This closes a small greased gearbox in a toy. Datum: the output axis, and the plane where it meets the other half.

The other half's rim follows circles of 15.4 mm radius round (0, 0), (10.3, -23), (20.5, -9.7) and (14, -2.4). Its 2.6 mm screws arrive at (15, 14) and (28, -25). The toy's shell bears on the outer face, 9.5 mm up, and sends such screws in at (29, 4) and (-9, -18).

Inside are a 6.2 mm output journal, which carries up to 30 N, and two 2 mm steel pins fixed in the other half at (15, 0) and (23, -9.6), their tips 11.8 mm up. The wheels on them end 3.8 and 7.3 mm up; a clip on the journal ends at 7.8. The motor's face, round (10.1, -26.1), lies 1.4 mm below the plane and must be held down. A crank turns on the output from 10.3 mm up. Keep fibres out. 100,000 a year.

Everything the cover does can be moulded into one ABS tray, and at 100,000 a year that pays for the mould. The wall is 1.5 mm and the room inside 8 mm deep, just over the clip.

The journal runs in a greased hole of 6.35 mm. A low boss lengthens it to 2 mm and ends at 10 mm, 0.3 mm short of the crank. The pressure is about 30 / (6.2 × 2) = 2.4 MPa, so it needs no separate bearing.

The steel pins enter blind seats of 2.05 mm, by about 4 mm at the nearer wheel and more at the other. Their tips pass the outer face, so small closed caps stand there and keep fibres out. The seats' bosses end 0.2 mm above the wheels and stop them rising.

Two 3 mm posts reach down to the motor's face. Four 6 mm bosses take the screws, two from each side. They stand across the wall, so each has 0.6° of draft in two directions. Outside, it narrows toward the outer face. Inside the room that would leave it 0.08 mm a side thinner at the floor than at the rim, and it would catch on the mould's core; so there it widens instead, from 6 mm at the rim to 6.2 mm at the floor.

The model, in FreeCAD:

```python
"""Gear cover."""

import math
import FreeCAD as App
import Part
from FreeCAD import Vector


def polar(r, angle):
    """The vector of that length and direction in the XY plane."""
    return Vector(r * math.cos(math.radians(angle)), r * math.sin(math.radians(angle)), 0)


WALL, DRAFT, PIN_DRAFT, PLAY = 1.6, 1, 0.6, 0.2
SLOPE = math.tan(math.radians(DRAFT))
CORNER_R = WALL / 2  # inside corners between walls; outside they have one wall more
PILOT_D = 2.1
BOSS_D = 6
RUNNING = 0.15
MODULE = 0.5
PINION_TEETH, MIDDLE_TEETH, CLUTCH_TEETH = 10, 40, 50
BELT_SPAN = 21
BELT_Z = 5.8
PULLEY_W = 3
PULLEY_BEARING, MOTOR_BEARING = -50, -128  # directions from each axle to the next
MIDDLE_AT = Vector(MODULE * (CLUTCH_TEETH + PINION_TEETH) / 2, 0, 0)
PULLEY_AT = MIDDLE_AT + polar(MODULE * (MIDDLE_TEETH + PINION_TEETH) / 2, PULLEY_BEARING)
MOTOR_AT = PULLEY_AT + polar(BELT_SPAN, MOTOR_BEARING)
CASE_CORNERS, CASE_R, CASE_ROOM, CASE_WALL = [(0, 0), (10.3, -23), (20.5, -9.7), (14, -2.4)], 15.4, 8, 1.5
CASE_MIDDLE = (11, -9)
CASE_H = CASE_ROOM + CASE_WALL
CASE_SCREWS, CASE_MOUNTS = [(15, 14), (28, -25)], [(29, 4), (-9, -18)]
AXLE_D, AXLE_L, AXLE_Z, AXLE_BOSS_D, AXLE_PLAY = 2, 20, -8.2, 4.4, 0.05  # pressed to the bottom of the case; each stands 4 or more into the cover
AXLE_ROOM_Z = AXLE_Z + AXLE_L + 0.6  # room for the longest pin
WHEEL_W = 2.4
MIDDLE_Z = 1.4
PULLEY_Z = BELT_Z - PULLEY_W / 2
JOURNAL_D = 6.2
JOURNAL_END = 10
JOURNAL_BOSS_D = 9.6
MOTOR_Z, MOTOR_POSTS, MOTOR_POST_R, MOTOR_POST_D = -1.4, (-20, 160), 7.6, 3


def peg(d, z0, z1, at=(0, 0), draft=DRAFT, seam=0):
    """A round feature, d across at z0, that narrows with the draft toward z1 (a negative draft widens it)."""
    base, length = Vector(at[0], at[1], z0), z1 - z0
    if not draft:
        return Part.makeCylinder(d / 2, length, base)
    body = Part.makeCone(d / 2, d / 2 - length * math.tan(math.radians(draft)), length, base)
    body.rotate(base, Vector(0, 0, 1), seam)
    return body


def edges_at(body, z):
    """The edges of a body that lie at that height."""
    return [e for e in body.Edges if abs(e.CenterOfMass.z - z) < 1e-4]


def case_body(inset, depth):
    corners = [Vector(x, y, 0) for x, y in CASE_CORNERS]
    profile = Part.Face(Part.makePolygon(corners + corners[:1]))
    sections = []
    for z in (0, depth):
        outline = profile.makeOffset2D(CASE_R - inset - z * SLOPE).Wires[0]
        sections.append(outline.translated(Vector(0, 0, z)))
    body = Part.makeLoft(sections, True, True)
    return body.makeFillet(CORNER_R + CASE_WALL - inset, edges_at(body, depth))


def case_half(outside, axle_seats, holes):
    """One half of the gearbox, open at z = 0, with its output bearing and the seats of the two axles."""
    # the seams of the bosses lie inside the wall, so that each visible side is one face
    inward = [math.degrees(math.atan2(CASE_MIDDLE[1] - y, CASE_MIDDLE[0] - x)) for (x, y), _ in holes]
    half = outside
    for (at, _), seam in zip(holes, inward):
        half = half.fuse(peg(BOSS_D, 0, CASE_H, at, PIN_DRAFT, seam)).removeSplitter()  # outside, the bosses narrow away from the rim
    half = half.cut(case_body(CASE_WALL, CASE_ROOM))
    mid_wall = case_body(CASE_WALL / 2, CASE_ROOM + CASE_WALL / 2)
    for (at, hole), seam in zip(holes, inward):
        boss = peg(BOSS_D, 0, CASE_H, at, -PIN_DRAFT, seam + 180).common(mid_wall)
        half = half.fuse(boss).removeSplitter()  # inside, they widen toward the floor, to leave the mould's core
        half = half.cut(peg(hole - 0.1, 0, CASE_H, at, -PIN_DRAFT))
    half = half.fuse(peg(JOURNAL_BOSS_D, CASE_H, JOURNAL_END)).removeSplitter()
    half = half.cut(peg(JOURNAL_D + RUNNING, 0, JOURNAL_END, draft=0))
    for at, seat in zip((MIDDLE_AT, PULLEY_AT), axle_seats):
        half = half.fuse(peg(AXLE_BOSS_D, seat, CASE_ROOM, at, -DRAFT)).removeSplitter()
        half = half.fuse(peg(AXLE_BOSS_D + 0.2, CASE_H, AXLE_ROOM_Z + 1.2, at)).removeSplitter()
        half = half.cut(peg(AXLE_D + AXLE_PLAY, seat, AXLE_ROOM_Z, at, 0))
        half = half.cut(peg(AXLE_D + 0.7, seat, seat + 0.4, at, 45))
    return half


cover = case_half(case_body(0, CASE_H), (MIDDLE_Z + WHEEL_W + PLAY, PULLEY_Z + PULLEY_W + PLAY), [(at, PILOT_D) for at in CASE_SCREWS + CASE_MOUNTS])
for angle in MOTOR_POSTS:  # they hold the motor down in its cradle
    cover = cover.fuse(peg(MOTOR_POST_D, MOTOR_Z, CASE_ROOM, MOTOR_AT + polar(MOTOR_POST_R, angle), -DRAFT)).removeSplitter()

result = cover
Part.show(result)
```
